The hydraulic control valve on a log splitter wants a cover over its top, where bark and split wood land. Two posts with M6 threads, 62 mm apart, rise 2 mm above the valve's body. From the line through them the body reaches 22 mm forward and 102 mm back, and is 56 mm wide without its port bosses; behind it a round end cap continues at the same height. The hand lever pivots 54 mm ahead of the posts and always leans forward. The cover bears no working load, only a hand or a piece of wood now and then. 3,000 are needed a year.

Since nothing pulls on it, this can be plain sheet. I make it flat, of 1.5 mm DC01, 84 mm wide and 133 mm long, so it overhangs the 56 mm body by 14 mm on each side.

Two 6.6 mm holes take the M6 screws, 13 mm from the front edge. The plate therefore ends well short of the lever, and reaches 120 mm back over the rest of the body. A piece of wood dropped on the free end bends the sheet 2 mm until it lies on the valve, which then supports it, so it needs no folded edge or second pair of screws. The corners are rounded to 8 mm because hands work beside them. Laser cutting, tumbling and a powder coat finish it.

CAD program (FreeCAD, mm):

```python
"""Valve plate.

The origin is the middle of its underside, which lies on the posts. The front
edge faces -Y, and the line through the posts is at y = -53.5.
"""

import FreeCAD as App
import Part
from FreeCAD import Vector

TOP_W = 84
TOP_L = 133
TOP_T = 1.5
TOP_EDGE = 13
TOP_PITCH = 62
CLEAR = {4: 4.5, 6: 6.6, 8: 9, 10: 11, 12: 13.5}
w = TOP_W
h = TOP_L
t = TOP_T
r = 8
holes = [(side * TOP_PITCH / 2, TOP_EDGE - TOP_L / 2) for side in (1, -1)]
d = CLEAR[6]

plate = Part.makeBox(w, h, t, Vector(-w / 2, -h / 2, 0))
corners = [e for e in plate.Edges if e.BoundBox.ZLength > t / 2]
plate = plate.makeFillet(r, corners)

drills = [Part.makeCylinder(d / 2, t + 2, Vector(x, y, -1)) for x, y in holes]
result = plate.cut(drills)

Part.show(result)
```
